In a rover's shoulder, this part squeezes a bearing's inner ring and turns two angle sensors with the leg. Zero is the ring's rear face, counted away from the bearing. The ring measures 40 mm inside and 43.4 mm outside. A gear cup seats at 10, and nine M3 screws on a 17 mm circle, the first at 0°, pass through it and this part into the leg's journal. They carry up to 15 N m. The journal ends 0.3 mm short of zero. A steel shim 39 mm across, chosen 0.01 to 0.02 mm thinner than the measured gap, lies between it and this part, so that the ring gets its preload and not the screws' full force. An 11 mm spigot runs through the middle. The sensors' wipers fill the length from 3 to 10. They have a 23 mm bore and a round key 2.5 mm wide, must not be squeezed, and need to stand far apart in angle, since each has a dead sector. A 1.5 mm pin at 16 mm radius and 180° sets this part's angle to the leg. The year's need is eight.

The screw force must go through metal only and never through the sensors. So the part is a 10 mm long hub with a thin flange: the 42.8 mm flange presses on the bearing's inner ring, and the hub's end carries the gear cup. The hub's shoulder starts at 2.7 mm, 0.3 mm clear of the wipers, so tolerances may add up to 0.3 mm before the shoulder presses on them.

Two round-bottomed keyways turn the wipers. They are cut 1.6 mm deep, which would break into a screw hole if they lay in line with one. The screws are 40° apart from 0°, so I put the keyways midway between screws, at 20° and 180°. That also sets the wipers 160° apart.

The part is turned from 7075 and drilled. The keyways are milled in the same set-up as the pin's hole, because their angle to it becomes the sensors' zero.

CAD program (FreeCAD, mm):

```python
"""Output clamp. The bearing ring's rear face, the zero of the lengths above, is z = -9 here, and they run toward -z."""

from math import cos, hypot, radians, sin

import FreeCAD as App
import Part
from FreeCAD import Vector

PLAY = 0.02  # off the radius of a spigot or bonded shaft
CLEAR = {2: 2.2, 2.5: 2.7, 3: 3.4, 4: 4.5, 6: 6.6, 8: 8.4}  # clearance holes
WIPER_FLOAT = 0.3  # each potentiometer carries its own wiper; the clamp only turns them, and its shoulder stays clear
OUTPUT_CLAMP = [(5.5 + PLAY, -19), (11.5 - PLAY, -19, 0.4), (11.5 - PLAY, -12 + WIPER_FLOAT), (14, -12 + WIPER_FLOAT), (14, -11), (21.4, -11, 0.3), (21.4, -9),
                (5.5 + PLAY, -9, 0.4)]
DOWEL_D = 1.5
CLAMP_DOWEL = (-16, 0)
FLEX_BOLTS = (8.5, 9)
POT_Z = -19
POT_T = 3.5
WIPER_KEYS, KEY_W, KEY_R = [20, 180], 2.5, 11.1  # the wipers stand far apart, so that each reads through the other's dead sector


def corners(rows):
    """A turned outline with its chamfers worked in."""
    points = []
    for before, (r, z, *size), after in zip(rows[-1:] + rows, rows, rows[1:] + rows):
        for other in (before, after) if size else ():
            share = size[0] / hypot(other[0] - r, other[1] - z)
            points.append((r + share * (other[0] - r), z + share * (other[1] - z)))
        if not size:
            points.append((r, z))
    return points


def half_section(rows):
    points = [Vector(r, 0, z) for r, z in corners(rows)]
    return Part.Face(Part.makePolygon(points + points[:1]))


Z = Vector(0, 0, 1)


def keyway(angle):
    """A round-bottomed groove along the clamp's hub."""
    points = [Vector(KEY_R, -KEY_W / 2, POT_Z), Vector(KEY_R + 1, -KEY_W / 2, POT_Z),
              Vector(KEY_R + 1, KEY_W / 2, POT_Z), Vector(KEY_R, KEY_W / 2, POT_Z)]
    bottom = Part.Arc(points[-1], Vector(KEY_R - KEY_W / 2, 0, POT_Z), points[0]).toShape()
    groove = Part.Face(Part.Wire(Part.makePolygon(points).Edges + [bottom]))
    return groove.extrude(Z * (2 * POT_T)).rotated(Vector(0, 0, 0), Z, angle)


def hole(x, y, radius):
    """A drill right through the clamp."""
    return Part.makeCylinder(radius, 12, Vector(x, y, -20))


clamp = half_section(OUTPUT_CLAMP).revolve(Vector(0, 0, 0), Z, 360)
bolt_r, bolt_count = FLEX_BOLTS
for i in range(bolt_count):
    a = radians(360 * i / bolt_count)
    clamp = clamp.cut(hole(bolt_r * cos(a), bolt_r * sin(a), CLEAR[3] / 2))
clamp = clamp.cut(hole(*CLAMP_DOWEL, DOWEL_D / 2 + 0.05))
for angle in WIPER_KEYS:
    clamp = clamp.cut(keyway(angle))

result = clamp
Part.show(result)
```
